Background: a servo's third reduction ends in this wheel, which turns the strong pinion of the last stage. Levels in mm from the pinion's shoulder, upward.
- Driven by 12 teeth, module 0.3, 20°, shift 0.4, level −0.25 to 2.75, centres 10.5 apart; reduction 4.83:1, backlash 0.03.
- Carried pinion: 12 teeth, module 0.5, shift 0.5, ground to 6.6 across above level 0 and ending at 2.75. It runs on a fixed pin.
- Gears turn below, up to level −0.25. A fixed bronze face lies above at 2.8.
- The output shaft, 6.8 across, stands 12.75 from the wheel's axis.
- Torque at stall 2.2 N·m, unloaded speed 195 rpm, greased.
- 1,500 needed yearly.

Torque decides here: 2.2 N·m at 8.7 mm is 250 N on module 0.3 teeth. The wheel therefore uses all the height there is, 2.75 mm, and is case-hardened 16MnCr5.

The reduction gives 58 teeth. A shift of −0.4 balances the pinion's +0.4, so the centres stay at 10.5 mm. The tips measure 17.76 mm and pass the output shaft with 0.47 mm to spare.

The blank is turned, the hole broached and the teeth hobbed while soft. Both faces are ground after hardening, because one seats on the pinion's shoulder and the other runs close to the bronze.

The hole repeats the pinion's tooth form. Its spaces are 6.59 mm across, 0.01 mm tight on the tips to centre the wheel, while the flanks stay free for pressing and carry the torque. Retaining compound fills their play of 0.01 mm a side, so that the wheel does not rock on its pinion when the load reverses. Hardening can move the broached size by as much as the press itself, so the hole is measured afterwards and the pinion's tips are ground 0.01 mm over it. A 6.8 mm countersink on the lower face keeps the hole's edge off the shoulder.

CAD program (CadQuery, mm):

```python
"""Third wheel."""

import math
import cadquery as cq

STAGES = [(0.3, (10, 0.45), (61, -0.92)), (0.3, (15, 0.6), (56, -1.07)), (0.3, (12, 0.4), (58, -0.4)), (0.5, (12, 0.5), (39, -0.5))]
BACKLASH = [0.05, 0.05, 0.03, 0.02]  # of each mesh
WHEEL_Z = [(2.7, 3.7), (3.95, 5.2), (10.75, 13.5), (5.45, 10.5)]  # faces of the four wheels
STUB_D = {1: 4.9, 2: 3.9, 3: 6.6}  # a pinion's teeth are ground down to this where they are pressed into a wheel
STUB_HOLE_D = {1: 4.2, 2: 3.2, 3: 5.4}  # pilot of the wheel's toothed hole
STUB_PRESS, STUB_FLANK_PLAY, STUB_MOUTH = 0.01, 0.02, 0.1  # tight on the tips only; the hole is countersunk to beyond them


def polar(r, a):
    return r * math.cos(a), r * math.sin(a)


def countersink(d):
    """The room of a 90 degree cone that is d across at its mouth."""
    return (
        cq.Workplane("XZ")
        .polyline([(0, 0), (d / 2, 0), (0, d / 2)])
        .close()
        .revolve(360, (0, 0, 0), (0, 1, 0))
    )


def wheel_teeth(stage):
    module, _, wheel = STAGES[stage]
    return module, *wheel, BACKLASH[stage], 20


def tip_d(gear):
    module, teeth, shift, *_ = gear
    return round(module * (teeth + 2 + 2 * shift), 2)


def root_d(gear):
    module, teeth, shift, *_ = gear
    return module * (teeth - 2.5 + 2 * shift)


def half_tooth(gear, r):
    """Half the angle that an involute tooth spans at radius r."""
    module, teeth, shift, thinning, angle = gear
    pressure = math.radians(angle)
    local = math.acos(min(1, module * teeth / 2 * math.cos(pressure) / r))
    return (math.pi / 2 + 2 * shift * math.tan(pressure) - thinning / module) / teeth + math.tan(pressure) - pressure - math.tan(local) + local


def gear_outline(gear, outside=None):
    """Involute teeth, the first on +X."""
    teeth, root, tip = gear[1], root_d(gear) / 2, (outside or tip_d(gear)) / 2
    flank = [(r, half_tooth(gear, r)) for r in (root + (tip - root) * k / 6 for k in range(7))]
    pitch = 2 * math.pi / teeth
    outline = cq.Workplane("XY").moveTo(*polar(root, -flank[0][1]))
    for a in (i * pitch for i in range(teeth)):
        rise = [polar(r, a - h) for r, h in flank]
        fall = [polar(r, a + h) for r, h in flank[::-1]]
        outline = (
            outline.spline(rise[1:], includeCurrent=True)
            .threePointArc(polar(tip, a), fall[0])
            .spline(fall[1:], includeCurrent=True)
            .threePointArc(polar(root, a + pitch / 2), polar(root, a + pitch - flank[0][1]))
        )
    return outline.close()


def stub_socket(stage):
    """Teeth, pilot and outside diameter of the hole that a pinion is pressed into."""
    module, pinion, _ = STAGES[stage]
    return (module, *pinion, -STUB_FLANK_PLAY, 20), STUB_HOLE_D[stage], STUB_D[stage] - STUB_PRESS


def stub_mouth_d(stage):
    return STUB_D[stage] + 2 * STUB_MOUTH


def length(levels):
    return round(levels[1] - levels[0], 3)


stage = 2

thick = length(WHEEL_Z[stage])
socket, pilot, outside = stub_socket(stage + 1)

result = (
    gear_outline(wheel_teeth(stage))
    .extrude(thick)
    .cut(gear_outline(socket, outside).extrude(thick))
    .cut(cq.Workplane("XY").circle(pilot / 2).extrude(thick))
    .cut(countersink(stub_mouth_d(stage + 1)))
)
```
